We need the side lid for a slim timer case, 81 mm high. Depths run inwards from the lid's outer face; positions are (forward of the rail face, above the bottom edge), in mm.

The case's rim lies at depth 1.6. Its six nibs stand 2.0 in from the outline, with holding faces at depth 10.75. They are at (-5.4, 64.4), (0.2, 10.8), (9.7, 0), (47, 18), (45, 63) and (6.4, 81). All are 4.2 wide except the fifth, 1.9.

The circuit board's back is at depth 2.85 and must not lift; its solder tails reach out to depth 1.35. The front plate's back, at 58.4 forward, needs support along this edge against a screwdriver. A 1.4 cover pin turns at (64.7, 61.2). Leave the terminal blocks free: 19.3 to 44 forward, 12.4 high at both ends. Their skirts lap behind the lid at depths 0.9 to 1.6: they stand 13.6 high from 24.8 to 38.5 forward, and rise to 17 from 26.8 to 33.8.

The line has no glue, welding or screws. Mains inside, -20 to +60 °C. Make 200,000 a year.

Snap hooks are the closure left when glue, welds and screws are ruled out. The nibs sit deep in the case, which helps: each hook is 9.9 mm long from root to catch and about 1.1 mm thick. It bends 0.6 mm to pass, a strain of 1.5 × 1.1 × 0.6 / 9.9² = 1.0%. A 5 mm hook would see 4%, too much for PC-ABS.

The lid is moulded in the flame-retardant grade. Its wall is 1.0 mm, so the solder tails stay 0.35 mm clear; rebates for the blocks' skirts thin it to 0.8 mm. Blades through notches at the edge form the undersides of the barbs.

A lip 1.2 mm thick enters the case with 0.1 mm of play. It locates the lid and stops 0.2 mm from the board, which can't leave its place. A 25 mm ledge stands 0.1 mm behind the front plate and takes the screwdriver's push.

The part in build123d (millimetres):

```python
"""Lid. x runs across the case from its middle: the lid's outer face is at x = -8.75 and depth runs toward +x. y is forward of the rail face, z above the bottom edge."""

from build123d import *

WIDTH, HEIGHT, BACK, SHOULDER, NOSE, NOSE_H, RECESS = 17.5, 81, -5.4, 44, 60, 45, 35.3
WALL, DRAFT, PLAY, EDGE_R, ROOT_R = 1.2, 0.5, 0.1, 0.4, 0.3
LID_RIM, LID_T = 1.6, 1
SIDE, MID = WIDTH / 2, HEIGHT / 2
SEAM = LID_RIM - SIDE
NOSE_LO, NOSE_HI, RAIL_LO, RAIL_HI = MID - NOSE_H / 2, MID + NOSE_H / 2, MID - RECESS / 2, MID + RECESS / 2
RAIL_HOOK = [(BACK, RAIL_HI + 1), (-2.8, RAIL_HI - 2), (-1.5, RAIL_HI - 0.25), (-0.9, RAIL_HI), (0, RAIL_HI)]
RAIL_HOOK_TOP = 60.1
HEEL = [(0, RAIL_LO), (-2, RAIL_LO), (BACK, RAIL_LO - 1), (BACK, 9.5), (BACK + 1, 0)]
PIVOT_Y, EAR_R, PIVOT_D = 64.7, 1.8, 1.6
PIVOT_Z = NOSE_HI - EAR_R
HOOKS = [(BACK, 64.4, 0), (0.2, 10.8, 0), (9.7, 0, 90), (47, NOSE_LO, 90), (43.8, NOSE_HI, -90), (6.4, HEIGHT, -90)]
WINDOW_L = 5.6
TAB_T = 1
HOOK_W, HOOK_T, HOOK_X, NIB_IN, BARB = 4.2, 1, 2, 2, 0.6
RIB_T, RIB_IN, LEDGE_L, SWELL, SWELL_L = 0.9, 2.8, 25, 0.6, 8
SCOOP = 4.6
BLOCK_Y, BLOCK_H, STEP = 19.3, 12.4, 2.2
SCREW_L = 8
BAR_Y = 30.3
BAR_T = 1
FENCE_L = 11
SKIRT_X = (7.17, 7.85)
SKIRT_L = 7
SKIRT_Z = 17
HEAD_Y = BAR_Y + BAR_T / 2 + SCREW_L
PLATE_T = 1.6
BOARD_T = 1
BOARD_X = -4.9
DIAL_BOARD_Y = 52.9
CUT = Mode.SUBTRACT


def rect(u0, u1, v0, v1):
    return [(u0, v0), (u1, v0), (u1, v1), (u0, v1)]


def both_ends(points):
    return [points, [(y, HEIGHT - z) for y, z in reversed(points)]]


def outline(points, inset=0, radius=0):
    with BuildSketch() as sketch:
        Polygon(*points, align=None)
        if inset:
            offset(amount=-inset, kind=Kind.INTERSECTION)
        if radius:
            fillet(sketch.vertices(), radius)
    return sketch.sketch


def prism(plane, shape, start, end, taper=0, radius=0):
    """A sketch or a list of corners, extruded between two levels of a plane; taper narrows it toward the end, radius rounds that end."""
    with BuildPart() as part:
        with BuildSketch(plane.offset(start)):
            add(outline(shape) if isinstance(shape, list) else shape)
        extrude(amount=end - start, dir=plane.z_dir)
        if taper:
            walls = part.faces().filter_by(plane, reverse=True)
            draft(walls, plane.offset(start), taper if end > start else -taper)
        if radius:
            fillet(part.faces().filter_by(plane).sort_by(Axis(plane.origin, plane.z_dir * (end - start)))[-1].edges(), radius)
    return part.part


def lofted(plane, *levels):
    """Straight faces through outlines at several levels of a plane."""
    with BuildPart() as part:
        for level, corners in levels:
            with BuildSketch(plane.offset(level)):
                Polygon(*corners, align=None)
        loft(ruled=True)
    return part.part


def on_walls(places):
    """Frames on the case's outline: x across the module, y inward, z along the wall."""
    return [Pos(0, y, z) * Rot(way, 0, 0) for y, z, way in places]


def hooks():
    """Each hook's frame and its two ends; the one at the root of the nose has only half a wall beside it."""
    return [(place, SHOULDER - y if z == NOSE_HI else -HOOK_W / 2, HOOK_W / 2) for place, (y, z, _) in zip(on_walls(HOOKS), HOOKS)]


def silhouette():
    with BuildSketch() as sketch:
        tip = PIVOT_Y + EAR_R
        Polygon((SHOULDER, 0), (SHOULDER, NOSE_LO), (NOSE, NOSE_LO), (NOSE, PIVOT_Z - 3), (tip, PIVOT_Z - 1.6), (tip, NOSE_HI),
                (SHOULDER, NOSE_HI), (SHOULDER, HEIGHT), *both_ends(HEEL[-2:])[1], *RAIL_HOOK, *HEEL, align=None)
        fillet(sketch.vertices().group_by(Axis.X)[-1], EAR_R - PLAY)
        fillet(sketch.vertices().filter_by(lambda v: v.X < -2.5 and v.Y > MID), EDGE_R + 0.3)
    return sketch.sketch


def pivot_hole():
    return Solid.make_cylinder(PIVOT_D / 2, WIDTH, Plane((-SIDE, PIVOT_Y, PIVOT_Z), z_dir=(1, 0, 0)))


def block_seat(gap=0):
    return [(BLOCK_Y + STEP - gap, 0), (SHOULDER, 0), (SHOULDER, BLOCK_H + gap), (BLOCK_Y - gap, BLOCK_H + gap),
            (BLOCK_Y - gap, STEP - gap), (BLOCK_Y + STEP - gap, STEP - gap)]


def room(inset, front):
    """The inside of the case, inset from the outer faces of its walls and ending at y = front."""
    low, high = both_ends([(BLOCK_Y - PLAY, 0), (BLOCK_Y - PLAY, BLOCK_H + PLAY), (SHOULDER, BLOCK_H + PLAY),
                           (SHOULDER, NOSE_LO), (front + inset, NOSE_LO)])
    return outline([(SCOOP, 0), *low, *high, *both_ends(HEEL[-2:])[1], (BACK, RAIL_HI), (0, RAIL_HI),
                    (0, RAIL_LO + SWELL_L), (SWELL, RAIL_LO), (0, RAIL_LO - SWELL_L), (0, SCOOP)], inset)


def skirt_outline():
    """The terminal housing's skirt, which laps behind the side wall and stands highest beside the bar."""
    rear, front, low, half = BAR_Y - FENCE_L / 2, HEAD_Y - 0.3, BLOCK_H + WALL, SKIRT_L / 2
    return [(rear, BLOCK_H), (front, BLOCK_H), (front, low), (BAR_Y + half + 1, low), (BAR_Y + half, SKIRT_Z),
            (BAR_Y - half, SKIRT_Z), (BAR_Y - half - 1, low), (rear, low)]


def skirt_rebates(side):
    return [prism(Plane.YZ, outline(skirt, -PLAY), 0, side * (SKIRT_X[1] + PLAY)) for skirt in both_ends(skirt_outline())]


def lid_hollow():
    return prism(Plane.YZ, room(2 * WALL + PLAY, DIAL_BOARD_Y - 2), LID_T - SIDE, 0, radius=ROOT_R)


def lid_windows():
    """The notches for the shell's tabs, which run on under the barbs of the hooks."""
    flare = (WINDOW_L - HOOK_W) / 2
    return [place * lofted(Plane.YZ, (-SIDE, rect(-1, NIB_IN + 0.25, start - flare, end + flare)), (HOOK_X + 0.15, rect(0, NIB_IN + PLAY, start, end)))
            for place, start, end in hooks()]


with BuildPart() as lid:
    add(prism(Plane.YZ, silhouette(), SEAM, -SIDE, radius=EDGE_R))
    for gap in (*both_ends(block_seat(PLAY)), rect(BACK, WALL + PLAY, 0, RAIL_LO + PLAY),
                rect(BACK, 0, MID, RAIL_HI + TAB_T + PLAY), rect(BACK, BACK + TAB_T + PLAY, MID, RAIL_HOOK_TOP + 0.3)):
        add(prism(Plane.YZ, gap, SEAM, -SIDE), mode=CUT)
    # The lip locates the lid and keeps the main board on its ribs
    add(prism(Plane.YZ, room(WALL + PLAY, DIAL_BOARD_Y - 2), SEAM, BOARD_X - BOARD_T - 2 * PLAY))
    chamfer(lid.faces().sort_by(Axis.X)[-1].edges(), 0.3)
    add(lid_hollow(), mode=CUT)
    add(skirt_rebates(-1), mode=CUT)
    # A ledge carries the front plate against the screwdriver's push
    top = NOSE - PLATE_T - PLAY
    add(prism(Plane.YZ, rect(top - RIB_T, top, MID - LEDGE_L / 2, MID + LEDGE_L / 2), SEAM, SEAM + 1))
    # Long hooks spring over the shell's nibs
    face, root, catch = NIB_IN + PLAY, LID_T - SIDE, HOOK_X + 0.15
    hook = [(root, face), (catch, face), (catch, NIB_IN - BARB), (catch + 0.5, NIB_IN - BARB), (catch + 1.8, face),
            (catch + 1.8, face + HOOK_T), (root, face + HOOK_T + 0.2)]
    for place, start, end in hooks():
        add(place * prism(Plane.YZ, rect(0, RIB_IN, start - 1, end + 1), SEAM, 0), mode=CUT)
        add(place * (prism(Plane.XY, hook, start, end) & prism(Plane.YZ, rect(0, 2 * face, start, end), root, SIDE, DRAFT)))
    add([*lid_windows(), pivot_hole()], mode=CUT)

result = lid.part
```
